This is the white panel on the rear end of a small vehicle. It lies on a black skirt and carries on the hood's shape. Datum: floor, vehicle's centre; x to the right, seen from outside.

The skirt's outer face at height 25 is a rectangle of 712 × 904 mm with 200 mm corners, and leans in by 4° all round. The panel is glued to the skirt; allow 0.2 mm between them for the glue. The hood is 3 mm thick, its top is at 287, its shoulder has a 30 mm radius, and it ends 416.5 mm from the centre; leave a 1 mm seam.

These come through the panel: a charging block, 150 × 54 with 6 mm corners, at (0, 125); a 32 mm isolator knob at (−183, 192); a 32 mm charging socket at (183, 192); and a stop switch for a standard 22.5 mm hole at (135, 244), with a steel plate behind it. A bumper's top is at 60. 200 a year, with little money for tools.

At 200 a year a vacuum-forming tool pays and an injection mould doesn't. So the panel is 3 mm ABS, formed and then trimmed on a router. The skirt's 4° lean is also the draft that frees it from the tool.

The inner face follows the skirt 0.2 mm outside it. The top turns over with the hood's 30 mm shoulder and stops 417.5 mm from the centre, which makes the 1 mm seam.

The lower outline is free. I cut it as a V: 220 mm wide at its foot, 72 mm above the floor and so 12 mm over the bumper, with sides rising at 40° until they meet the seam about 505 mm apart. That leaves at least 27 mm of panel beside the knob's and the socket's holes.

The charging block gets 2 mm all round, so its window is 154 × 58 mm. Knob and socket get 36 mm holes, also 2 mm clear. The stop switch's hole is square to the leaning face.

The model, in CadQuery:

```python
"""Rear apron, drawn with its outside toward -y; "front" below means that outside, not the vehicle's front."""

import math
import cadquery as cq


def sin(degrees):
    return math.sin(math.radians(degrees))


def cos(degrees):
    return math.cos(math.radians(degrees))


def tan(degrees):
    return math.tan(math.radians(degrees))


WIDTH, LENGTH, CORNER = 712, 904, 200  # foot of the black skirt
CLEARANCE, LEAN, WALL, BOND = 25, 4, 3, 0.2
WHITE = WALL + BOND  # the white covers lie on the skirt
SEAM = 1
HOOD_TOP, SHOULDER, APRON_SEAM = 287, 30, 417
APRON_FOOT, APRON_Z, APRON_SLOPE = 220, 72, 40
BUTTON_Z = 244
STOP_X = 135
STOP_HOLE = 22.5
BASE_T = 8
DECK = CLEARANCE + BASE_T
DOCK_Z = 125
DOCK = (150, 54, 6)
DOCK_GAP = 2
ISOLATOR_AT = (-183, 192)
KNOB_HOLE = 36
INLET_AT = (-ISOLATOR_AT[0], ISOLATOR_AT[1])  # for a hand charger; it has the isolator's holes


def front(x, z, out=WHITE):
    """A place on the flat front of the covers, its z axis pointing outward."""
    return cq.Plane(
        origin=(x, (z - CLEARANCE) * tan(LEAN) - LENGTH / 2 - out, z),
        xDir=(1, 0, 0),
        normal=(0, -cos(LEAN), sin(LEAN)),
    )


def rounded(width, height, radius):
    return cq.Sketch().rect(width, height).vertices().fillet(radius)


def skin(out, bottom, top, shoulder):
    """The body's shape as a solid, `out` beyond the skirt's outer face."""
    grow = out - (bottom - CLEARANCE) * tan(LEAN)
    return (
        cq.Workplane("XY", origin=(0, 0, bottom))
        .placeSketch(rounded(WIDTH + 2 * grow, LENGTH + 2 * grow, CORNER + grow))
        .extrude(top - bottom, taper=LEAN)
        .faces(">Z")
        .edges()
        .fillet(shoulder)
    )


def white_room(bottom):
    return skin(BOND, bottom, HOOD_TOP - WALL, SHOULDER - WALL)


def apron_x(z):
    """Half the white apron's width at a height."""
    return APRON_FOOT / 2 + (z - APRON_Z) / tan(APRON_SLOPE)


# the V of the apron, from its seam outward
top = HOOD_TOP + 3
apron = (
    cq.Workplane("XZ", origin=(0, -(APRON_SEAM + SEAM / 2), 0))
    .polyline([
        (-apron_x(APRON_Z), APRON_Z),
        (apron_x(APRON_Z), APRON_Z),
        (apron_x(top), top),
        (-apron_x(top), top),
    ])
    .close()
    .extrude(LENGTH)
)

dock_opening = (
    cq.Workplane("XZ", origin=(0, 0, DOCK_Z))
    .placeSketch(rounded(DOCK[0] + 2 * DOCK_GAP, DOCK[1] + 2 * DOCK_GAP, DOCK[2] + DOCK_GAP))
    .extrude(LENGTH)
)

knob_holes = (
    cq.Workplane("XZ")
    .pushPoints([ISOLATOR_AT, INLET_AT])
    .circle(KNOB_HOLE / 2)
    .extrude(LENGTH)
)

stop_hole = (
    cq.Workplane(front(STOP_X, BUTTON_Z))
    .workplane(offset=1)
    .circle(STOP_HOLE / 2)
    .extrude(-(WALL + 2))
)

result = (
    skin(WHITE, DECK, HOOD_TOP, SHOULDER)
    .cut(white_room(CLEARANCE))
    .intersect(apron)
    .cut(dock_opening)
    .cut(knob_holes)
    .cut(stop_hole)
)
```
